Please design the upper of two crossed levers for hand shears, blade and handle in one. Datum: pivot axis, joint plane z = 0, blade toward -x, handle toward +x and +y.

- Lower lever, shut: edge through (-9, -4.5), (-24, -2.8), (-41, -0.3). Its concave face rises from x = -11.5 to z = 4.6 at the tip. Its shoulder, from (10, -7) to (15.4, -0.5) at z = 0, leans back 30° toward the handle and stands up to z = 3. Its heel, below z = 0, is this lever's own turned over about the x axis. Clear both until 1.5° past shut.
- Pivot: 4.97 mm journal, head seated at z = 3.
- Return leaf: on the handle's inner side, a line from (16, 0.6) at 9.5°. It's seated 48 to 64 mm along, with a 2 mm rivet at 58. Ahead of 48, a mould fin needs 1 mm behind it.
- Soft grip, 1.5 mm thick: centred on (36, 7), (75, 13.7), (112, 19.3), (134, 2.5); outside 10.3 x 8.8 mm tapering to 6.5 x 6.8. A 3 mm rivet crosses at the third point.

Load: 250 N, 100 mm behind the pivot. 10,000 a year.

A tough shank and a hard edge in one piece point to 42CrMo4, drop forged, quenched and tempered, with the blade induction hardened. Forging also follows the bent handle without milling it from a block.

The joint is 3 mm thick and the shank 6 mm, so both handles can share a plane. Under the grip the steel as forged tapers from 7.3 x 5.8 mm to 3.5 x 3.8 mm, with 7 degrees of draft. The flats machined on its inner and outer sides leave about 6 mm of the width at (36, 7).

The blade's inner face is convex, on a 103 mm radius. Its tip stands at z = 4.4, 0.2 mm inside the mating face, so the edges press together where they cross. The face is ground 5 degrees askew to fall away behind the edge. The blade thins from 2.3 to 1 mm.

The pivot hole is reamed to 5 mm, with 0.2 mm chamfers. The handle is recessed by up to 1 mm for the mould fin, and the recess ends just before the leaf's seat. The leaf's rivet hole is countersunk outside, so its tail can be peened flush.

The model, in CadQuery:

```python
"""Front half."""

import cadquery as cq
from math import cos, dist, radians, sin, sqrt, tan

HALF = 3                                        # thickness at the joint; the shank has twice that
TIP, ROOT = -41, -11.5                          # x of the blade's ends
THROAT, CURVE_H = (ROOT, 4.25), 4.5             # from there the inner face curves so far off the joint plane, less SET, on R103
SET = 0.1                                       # each tip leans so far toward the other blade: the edges press where they cross
RELIEF = 5                                      # the curve lies askew, so that the inner face falls away behind the edge
EDGE = [(TIP, 0.3), (-24, 2.8), (-9, 4.5)]      # crowned cutting edge
BACK = [(TIP, -0.6), (-36, -3), (-25, -5.9), (-5, -7.6), (12, -6.8)]
EDGE_RAKE, BACK_RAKE = -10, 15                  # both lean in toward the outer face: an edge of 80 degrees
BEVEL, PLUNGE_R = 5, 3                          # the outer face falls toward the edge
ROOT_T, TIP_T = 2.3, 1                          # blade thickness on y = 0
SPINE_Y, SPINE_ANGLE = 5.8, 6.5                 # outer side of joint and shank
CROTCH, SHANK_ANGLE = (16, 0.6), 9.5            # inner side of the shank
HEEL_SKEW, HEEL_SLOPE, HEEL_R = 54, 55, 3       # undercut heel of the lap joint
SHOULDER_ANGLE, SHOULDER_SLANT, SHOULDER_R = 40, 30, 2
HEEL_AT, SHOULDER_AT = 1, 2                     # behind the crotch: they clear the other half to 1.5 degrees past shut
BRIGHT_END, RUN_OUT_R = 35, 6                   # the machined sides run out under the vinyl
COLLAR_AT, COLLAR = (28.5, 5.8), 8.5            # the shank as forged
DRAFT, FORGED_R = 7, 1.5                        # section of the forged handle
PAST = 15                                       # how far blanks and cuts reach past the outline
GRIP = [(24, 5.1, 9.8, 8.8), (36, 7, 10.3, 8.8), (48, 9.1, 10.6, 8.8), (62, 11.6, 10.8, 8.8),
        (75, 13.7, 10.8, 8.8), (89, 16.1, 10.5, 8.8), (101, 18, 10, 8.8), (112, 19.3, 9.3, 8.6),
        (123.5, 17.6, 8.2, 8), (131, 11.1, 7.2, 7.4), (134.2, 2.5, 6.5, 6.8)]    # x, y, width, height
KEEPER_ROW = 7
GRIP_END = [(0, 1), (0.4, 0.96), (0.7, 0.86), (0.92, 0.68), (1, 0.5)]     # rounded end: shares of length and size
VINYL = 1.5
THREAD = 5
BORE, LEAD_IN = THREAD, 0.2                     # reamed H7 in the front half
LEAF_ROOT = 64
RECESS, RECESS_R = [(23, 0), (45.5, 1)], 3      # the handle falls away behind the leaf's free part
STUD_AT, STUD_GRIP = LEAF_ROOT - 6, 7.1         # the spring rivet's place, and the handle's width there
STUD_D = 2.1
STUD_HEAD = 3.5
RIVET_D = 3
HOLE_PLAY = 0.1                                 # round the rivet


def slope(angle):
    return tan(radians(angle))


def into_curve(point):
    """How far a point of the blade lies past the skew line where its curve begins."""
    dx, dy = THROAT[0] - point[0], THROAT[1] - point[1]
    return max(dx * cos(radians(RELIEF)) + dy * sin(radians(RELIEF)), 0)


CURVE_R = (into_curve(EDGE[0]) ** 2 + (CURVE_H - SET) ** 2) / (2 * (CURVE_H - SET))


def rise(point):
    """The z of the blade's inner face."""
    return CURVE_R - sqrt(CURVE_R**2 - into_curve(point) ** 2)


def across(point, way):
    """An upright plane across the handle, with x toward the outer side."""
    return cq.Plane(cq.Vector(point), cq.Vector(-way.y, way.x, 0), way)


KNOTS = [0.0]                                   # the centre line's parameter at each row
for a, b in zip(GRIP, GRIP[1:]):
    KNOTS.append(KNOTS[-1] + dist(a[:2], b[:2]))
CENTRE = cq.Edge.makeSpline([cq.Vector(x, y, 0) for x, y, _, _ in GRIP], parameters=KNOTS)
STATIONS = [across(row[:2], CENTRE.tangentAt(knot, mode="parameter")) for row, knot in zip(GRIP, KNOTS)]
UPRIGHT = cq.Location((0, 0, 0), (1, 0, 0), 90)             # stands a sketch plane up, with its y along z
SPINE = cq.Location((0, SPINE_Y, 0), (0, 0, 1), SPINE_ANGLE)
SEAT = cq.Location((CROTCH[0], CROTCH[1], 0), (0, 0, 1), SHANK_ANGLE)
HEEL = SEAT * cq.Location((HEEL_AT, 0, HALF), (0, 1, 0), HEEL_SKEW)
SHOULDER = (cq.Location((CROTCH[0], -CROTCH[1], 0), (0, 0, 1), SHOULDER_ANGLE)
            * cq.Location((SHOULDER_AT - HALF * slope(SHOULDER_SLANT), 0, 0)))
KEEPER = cq.Plane(STATIONS[KEEPER_ROW].origin, STATIONS[KEEPER_ROW].zDir, STATIONS[KEEPER_ROW].xDir)


def forged_section(width, height):
    lean = height / 2 * slope(DRAFT)
    outline = (
        cq.Workplane("XY")
        .polyline([(width / 2, 0), (width / 2 - lean, height / 2), (lean - width / 2, height / 2),
                   (-width / 2, 0), (lean - width / 2, -height / 2), (width / 2 - lean, -height / 2)])
        .close()
        .val()
    )
    return outline.fillet2D(FORGED_R, [v for v in outline.Vertices() if abs(v.Y) > height / 4])


def bar(outlines, end_y):
    """Outlines swept along the handle, one at each of its last rows, and rounded off at end_y."""
    planes = STATIONS[-len(outlines):]
    last, way = planes[-1].origin, planes[-1].zDir
    reach = way * ((end_y - last.y) / way.y)
    path = CENTRE.trim(KNOTS[-len(outlines)], KNOTS[-1])
    body = cq.Solid.sweep_multi([o.moved(plane.location) for plane, o in zip(planes, outlines)], path)
    end = cq.Solid.makeLoft([
        outlines[-1].scale(size).moved(across(last + reach * t, way * (1 - t) - cq.Vector(0, t, 0)).location)
        for t, size in GRIP_END
    ])
    return cq.Workplane(obj=body).union(cq.Workplane(obj=end))


def handle():
    """The steel under the vinyl, as forged"""
    outlines = [forged_section(width - 2 * VINYL, height - 2 * VINYL) for _, _, width, height in GRIP[1:]]
    neck = cq.Solid.makeLoft([
        forged_section(COLLAR, COLLAR).moved(across(COLLAR_AT, cq.Vector(1, 0, 0)).location),
        outlines[0].moved(STATIONS[1].location),
    ])
    return bar(outlines, VINYL).union(cq.Workplane(obj=neck))


def slanted(outline, way):
    """A closed outline extruded both ways along a leaning vector."""
    face = cq.Face.makeFromWires(outline.val())
    return cq.Workplane(obj=cq.Solid.extrudeLinear(face.translate(way * -1), way * 2))


collar = COLLAR_AT[0]

# shank, with the slanted shoulder of the lap
lever = (
    cq.Workplane(cq.Plane(SHOULDER * UPRIGHT))
    .workplane(offset=-PAST)
    .polyline([(-PAST, HALF), (-PAST, 0), (0, 0), (HALF * slope(SHOULDER_SLANT), -HALF), (collar, -HALF), (collar, HALF)])
    .close()
    .extrude(2 * PAST)
    .edges(cq.selectors.NearestToPointSelector(SHOULDER.toTuple()[0]))
    .fillet(SHOULDER_R)
)
lever = lever.cut(
    cq.Workplane("XY").box(4 * PAST, 8 * PAST, 4 * HALF, centered=(False, True, True)).translate((collar, 0, 0))
)

# joint and blade
lever = lever.union(
    cq.Workplane("XZ")
    .polyline([(TIP, -3 * HALF), (ROOT / 2, 0), (collar, 0), (collar, HALF), (ROOT, HALF), (TIP, 3 * HALF)])
    .close()
    .extrude(PAST, both=True)
)

# curved inner face, with its set and relief
middle, end = [(-CURVE_R * sin(radians(a)), CURVE_R * (1 - cos(radians(a)))) for a in (12.5, 25)]
lever = lever.cut(
    cq.Workplane(cq.Plane(cq.Location((THROAT[0], THROAT[1], 0), (0, 0, 1), RELIEF) * UPRIGHT))
    .moveTo(0, 0)
    .threePointArc(middle, end)
    .lineTo(end[0], -PAST)
    .lineTo(PAST, -PAST)
    .lineTo(PAST, 0)
    .close()
    .extrude(2 * PAST, both=True)
)

# bevel of the outer face
outer = (
    cq.Workplane("XZ")
    .moveTo(ROOT + PLUNGE_R, PAST)
    .lineTo(ROOT + PLUNGE_R, ROOT_T + PLUNGE_R)
    .tangentArcPoint((ROOT, ROOT_T), relative=False)
    .tangentArcPoint((TIP, rise(EDGE[0]) + TIP_T), relative=False)
    .lineTo(TIP - PAST, PAST)
    .close()
)
lever = lever.cut(slanted(outer, cq.Vector(0, 1, -slope(BEVEL)) * (2 * PAST)))

# bevels of the cutting edge and the back
for points, rake, turn in ((EDGE, EDGE_RAKE, 1), (BACK, BACK_RAKE, -1)):
    # where the leaning side of the curved blade meets the joint plane
    side = cq.Workplane("XY").spline([(x, y - rise((x, y)) * slope(rake)) for x, y in points])
    curve = side.val()
    far = [curve.positionAt(t) + cq.Vector(0, 0, turn).cross(curve.tangentAt(t)) * (2 * PAST) for t in (1, 0)]
    outline = side.lineTo(far[0].x, far[0].y).lineTo(far[1].x, far[1].y).close()
    lever = lever.cut(slanted(outline, cq.Vector(0, slope(rake), 1) * PAST))

# heel
lever = lever.cut(
    cq.Workplane(cq.Plane(HEEL))
    .workplane(offset=-2 * PAST)
    .polyline([(0, 0), (-2 * PAST / slope(HEEL_SLOPE), -2 * PAST), (collar, -2 * PAST), (collar, 0)])
    .close()
    .extrude(4 * PAST)
    .edges(cq.selectors.NearestToPointSelector(HEEL.toTuple()[0]))
    .fillet(HEEL_R)
)

# handle, into which the shank's four faces run out
lever = lever.union(handle())
for z in (2 * HALF, -2 * HALF):
    lever = lever.cut(cq.Workplane("XY").box(2 * PAST, 4 * PAST, 2 * HALF).translate((collar, 0, z)))
lever = lever.cut(
    cq.Workplane(cq.Plane(SPINE * cq.Location((BRIGHT_END + RUN_OUT_R - 4 * PAST, 0, 0))))
    .box(4 * PAST, 2 * PAST, 2 * PAST, centered=(False, False, True))
    .edges("|Z")
    .fillet(RUN_OUT_R)
)
seat_l = LEAF_ROOT + RUN_OUT_R - HEEL_R         # the flat runs on under the leaf
lever = lever.cut(
    cq.Workplane(cq.Plane(SEAT * UPRIGHT))
    .moveTo(HEEL_R + seat_l / 2, 0)
    .slot2D(seat_l, 2 * RUN_OUT_R)
    .extrude(PAST)
)

# pivot
lever = lever.cut(
    cq.Workplane("XZ")
    .polyline([(0, 0), (BORE / 2 + LEAD_IN, 0), (BORE / 2, LEAD_IN),
               (BORE / 2, HALF - LEAD_IN), (BORE / 2 + LEAD_IN, HALF), (0, HALF)])
    .close()
    .revolve()
)

# recess behind the leaf's free part
floor = (cq.Vector(RECESS[1]) - cq.Vector(RECESS[0])).normalized()
lever = lever.cut(
    cq.Workplane(cq.Plane(SEAT))
    .moveTo(*RECESS[0])
    .lineTo(*RECESS[1])
    .tangentArcPoint((floor + floor.cross(cq.Vector(0, 0, 1))) * RECESS_R)
    .close()
    .extrude(PAST, both=True)
)

# countersunk hole for the spring rivet
lever = lever.cut(
    cq.Workplane(cq.Plane(SEAT * cq.Location((STUD_AT, 0, 0))))
    .polyline([(0, -PAST), (STUD_D / 2, -PAST), (STUD_D / 2, STUD_GRIP - (STUD_HEAD - STUD_D) / 2),
               (STUD_HEAD / 2, STUD_GRIP), (STUD_HEAD / 2, STUD_GRIP + PAST), (0, STUD_GRIP + PAST)])
    .close()
    .revolve()
)

# hole for the 3 mm rivet across the grip
lever = lever.cut(cq.Workplane(KEEPER).circle((RIVET_D + HOLE_PLAY) / 2).extrude(PAST, both=True))

result = lever
```
